We want a row of six dummy lamps across the front of a toy car's roof. They do not light, but must read as lamps from a couple of metres.

Datum: top face of the roof panel, z = 0; x rearward from the car's middle, y across. The panel's front edge is at x = −22.5 and its sides are at y = ±36.3. Stay within its width, and within 15 mm of height. Two 2 mm tapping screws come up through the panel at (−19.6, ±19) and stand 5.4 mm above it.

This is the highest point of the car, so when it rolls over the full 7 N may rest here. Gravel will scrape it. 100,000 a year.

Gravel and roll-overs want a low, blunt shape, so the bar is 8.5 mm high, 8.5 mm deep and 70 mm long. Its upper corners are rounded, 4 mm at the ends and 5 mm along the back.

It is an ABS moulding, open underneath, where the roof hides all but a 0.3 mm slit: the front wall hangs just ahead of the panel's edge. The front and top walls are 2.2 mm. The back is 1.6 mm at its foot and thins to 1.2 mm at the rounded shoulder. The front is thick because six dished lamps, 7.1 mm across at 11.4 mm pitch, sink 1.1 mm into it. That leaves 1.1 mm behind them. Facing forward, they need a side core in the mould.

Two solid blocks about 4.2 mm wide cross the hollow at the screws, and also prop the top against the roof. Their 1.6 mm pilots are 6 mm deep, so the screws end 0.6 mm short of the bottom.

CAD program (CadQuery, mm):

```python
"""Light bar."""

import math
import cadquery as cq

DRAFT = 0.6  # degrees, on moulded walls
SIDES = (-1, 1)
PILOT_M = 1.6
LAMP_SCREW = (-19.6, 19)
LIGHT_X, LIGHT_Y, LIGHT_H, LAMP_PITCH = (-25, -16.5), 35, 8.5, 11.4


def arch(plane, x0, x1, top):
    """An upright outline with drafted sides."""
    lean = top * math.tan(math.radians(DRAFT))
    return cq.Workplane(plane).polyline([(x0, 0), (x1, 0), (x1 - lean, top), (x0 + lean, top)]).close()


def light_skin():
    x0, x1 = LIGHT_X
    ends = (
        arch("YZ", -LIGHT_Y, LIGHT_Y, LIGHT_H + 0.1)
        .extrude(x0 - 1)
        .faces(">Z").edges("|X").fillet(4)
    )
    return (
        cq.Workplane("XZ")
        .polyline([(x0, 0), (x1, 0), (x1 - 0.6, LIGHT_H), (x0, LIGHT_H)]).close()
        .extrude(LIGHT_Y + 1, both=True)
        .faces(">Z").edges(">X").fillet(5)
        .intersect(ends)
    )


def make_light_bar():
    x0, x1 = LIGHT_X
    room = (
        arch("XZ", x0 + 2.2, x1 - 1.6, LIGHT_H - 2.2)
        .extrude(LIGHT_Y, both=True)
        .faces(">Z").edges("|Y").fillet(2)
        .intersect(arch("YZ", 2.4 - LIGHT_Y, LIGHT_Y - 2.4, LIGHT_H).extrude(x0 - 1))
    )
    for side in SIDES:
        post = (
            cq.Workplane("XY", origin=((x0 + x1) / 2, side * LAMP_SCREW[1], 0))
            .rect(x1 - x0, 4.2)
            .extrude(LIGHT_H, taper=-DRAFT)
        )
        room = room.cut(post)

    bar = light_skin().cut(room)

    lamp = (
        cq.Workplane("XY", origin=(x0, 0, LIGHT_H / 2))
        .polyline([(-0.1, 0), (-0.1, 3.6), (0.3, 3.4), (1.1, 1.7), (0.4, 1.4), (0.2, 0)]).close()
        .revolve(360, (0, 0), (1, 0))
    )
    for k in range(6):
        bar = bar.cut(lamp.translate((0, (k - 2.5) * LAMP_PITCH, 0)))

    pilots = (
        cq.Workplane("XY")
        .pushPoints([(LAMP_SCREW[0], side * LAMP_SCREW[1]) for side in SIDES])
        .circle(PILOT_M / 2)
        .extrude(LIGHT_H - 2.5)
    )
    return bar.cut(pilots)


result = make_light_bar()
```
